- Links the end of a window operator's arm to a track under the sash, sliding along it as the window moves.
- Heights are from the arm's top face.
- Arm: steel, 3 mm thick, 15.5 mm wide, with a 5 mm hole; 2 mm is free beneath it.
- Track: lips from 0.5 to 2 mm with a 9 mm slot between them; above the lips a channel 15 mm wide, up to 6.5 mm.
- It must not drop out of the track, and should bear on the channel's walls.
- Load: 105 N sideways, either way.
- Damp air; white to match the arm; 7,000 openings.
- Need: 50,000 a year, fixed for life.

The track wants a mushroom: a neck through the slot and a head behind the lips. The neck is 8 mm across and 2.5 mm long, which leaves 0.5 mm above and below the lips. The head is 14.5 mm across and 3 mm thick. It has 0.25 mm of play each side against the neck's 0.5, so the head meets its wall first.

Cold heading from C10C wire makes this stepped shape without cutting, and the soft steel can be riveted. The 4.9 mm shank goes through the arm and is closed with a 7.2 mm head, 1.5 mm high. With 105 N acting about 4 mm above the arm, the shank bends at 420 N mm / 11.5 mm³ = 36 MPa.

Rounded edges on the head help it slide past joints in the track. The button is powder coated white with its shank masked, as a film of 0.06 mm a side would add 0.12 mm to the shank, which has only 0.1 mm of play in the arm's hole. Its tail is touched up after riveting.

CAD program (CadQuery, mm):

```python
"""Track button."""

import cadquery as cq

ARM_T = 3
TAIL_PLAY = 0.1
BUTTON_D = 14.5
BUTTON_T, BUTTON_NECK_D, BUTTON_NECK_L, BUTTON_BORE = 3, 8, 2.5, 5

head_d = 7.2
head_h = 1.5

z = -ARM_T

head = (
    cq.Workplane("XY", origin=(0, 0, z - head_h))
    .circle(head_d / 2)
    .extrude(head_h)
    .faces("<Z")
    .edges()
    .fillet(0.6 * head_h)
)

shank = (
    cq.Workplane("XY", origin=(0, 0, z))
    .circle((BUTTON_BORE - TAIL_PLAY) / 2)
    .extrude(ARM_T)
)

neck = cq.Workplane("XY").circle(BUTTON_NECK_D / 2).extrude(BUTTON_NECK_L)

button = (
    cq.Workplane("XY", origin=(0, 0, BUTTON_NECK_L))
    .circle(BUTTON_D / 2)
    .extrude(BUTTON_T)
    .faces(">Z")
    .edges()
    .fillet(0.8)
    .faces("<Z")
    .edges()
    .fillet(0.5)
)

# the corner where the neck meets the button
r = BUTTON_NECK_D / 2 + 0.5
neck_corner = cq.selectors.BoxSelector(
    (-r, -r, BUTTON_NECK_L - 0.1), (r, r, BUTTON_NECK_L + 0.1), boundingbox=True
)

result = button.union(neck).edges(neck_corner).fillet(0.4).union(shank).union(head)
```
